An umbrella holder clamps to a cart handle between two plates, and the wind tries to roll it round the handle with up to 13.2 N m. Your part lies between plate and handle and has to stop that, at a squeeze of 1,000 N. Handles are 19 to 28 mm round, mostly about 25, and some are flat.

Datum: the plate's jaw face. The plate has a recess 34 mm long and 1 mm deep across its full 20 mm width, with a round seat in the middle, of 13.5 mm radius centred 11.3 mm in front of the face. Four round-ended pockets, 9 × 2.5 mm and 4 mm deep from the face, are centred at ±7.5 mm along and ±3.75 mm across. In one of the two plates each row of pockets joins into a slot 24 mm long.

It must stay in the plate when the clamp is off the cart, in rain and sun. Two per holder: 100,000 a year.

Two liners share the roll, so a 25 mm handle needs a friction of 13.2 N m / (25 mm × 1,000 N) = 0.53, and a 19 mm one about 0.7. Hard plastic won't give that; I count on 0.7 from dry rubber, still to be tested. That leaves a 19 mm handle nothing in hand, and rain lowers the friction, so the test must be made on wet handles too: below 0.53 even a 25 mm one slips in the full wind. EPDM stands rain and sun, and at 80 Shore A it is firm enough for thin keys.

The pad is 26 × 16 mm and 1 mm thick, flush with the jaw face. A groove of 12.5 mm radius fits the common 25 mm handle, and the rubber gives to the others. A flat handle rests on the lands on both sides of the groove.

Four keys on the back hold it in the plate without glue. They are 9.3 × 2.8 mm, 0.3 mm over the pockets' size, and reach 3.5 mm into the 4 mm depth, so they never bottom.

It is compression moulded, parted at the flat face. The keys have no draft; rubber gives enough to pull out.

CAD program (CadQuery, mm):

```python
"""Jaw liner."""

import math

import cadquery as cq

STEEP_DRAFT = 3
BREAK_R = 0.5
RECESS_DEPTH = 1
RECESS_SEAT = 2.2
LINER_L, LINER_W, LINER_T = 26, 16, RECESS_DEPTH  # rubber keeps the clamp from rolling round the handle
KEY_L, KEY_W, KEY_PITCH, KEY_ROWS = 9, 2.5, 15, 7.5  # the plate's four pockets, which take the keys
KEY_REACH = 3.5
KEY_TIGHT = 0.3
HANDLE_D = 25  # a round cart handle of this size fills the lined seat; the rubber gives to those of 19 to 28
SEAT_R, SEAT_BLEND_R = HANDLE_D / 2 + LINER_T, 9.5
HANDLE_AXIS = cq.Plane.named("XZ", origin=(0, 0, RECESS_SEAT - SEAT_R))


def jaw_opening(width, depth, seat_depth):
    """A flat recess for flat handles, with a round seat in its middle."""
    seat_y = seat_depth - SEAT_R
    top_x = width / 2 - depth * math.tan(math.radians(STEEP_DRAFT))
    # The blends touch the recess's flat at blend_x and the seat at (meet_x, meet_y)
    blend_rise = depth + SEAT_BLEND_R - seat_y
    blend_x = math.sqrt((SEAT_R + SEAT_BLEND_R) ** 2 - blend_rise**2)
    share = SEAT_R / (SEAT_R + SEAT_BLEND_R)
    meet_x, meet_y = blend_x * share, seat_y + blend_rise * share
    return (
        cq.Workplane("XZ")
        .moveTo(-width / 2, 0)
        .lineTo(width / 2, 0)
        .lineTo(top_x, depth)
        .lineTo(blend_x, depth)
        .tangentArcPoint((meet_x, meet_y), relative=False)
        .threePointArc((0, seat_depth), (-meet_x, meet_y))
        .tangentArcPoint((-blend_x, depth), relative=False)
        .lineTo(-top_x, depth)
        .close()
    )


def liner_keys(reach, oversize=0):
    """The four keys on a liner's back, or their pockets in a plate; they grip, and so have no draft."""
    return (
        cq.Workplane("XY")
        .rarray(KEY_PITCH, KEY_ROWS, 2, 2)
        .slot2D(KEY_L + oversize, KEY_W + oversize)
        .extrude(reach)
        .faces(">Z")
        .edges()
        .fillet(BREAK_R)
    )


handle = cq.Workplane(HANDLE_AXIS).circle(HANDLE_D / 2).extrude(LINER_W, both=True)

liner = (
    jaw_opening(LINER_L, RECESS_DEPTH, RECESS_SEAT)
    .extrude(LINER_W / 2, both=True)
    .union(liner_keys(KEY_REACH, KEY_TIGHT))
    .cut(handle)
)

result = liner
```
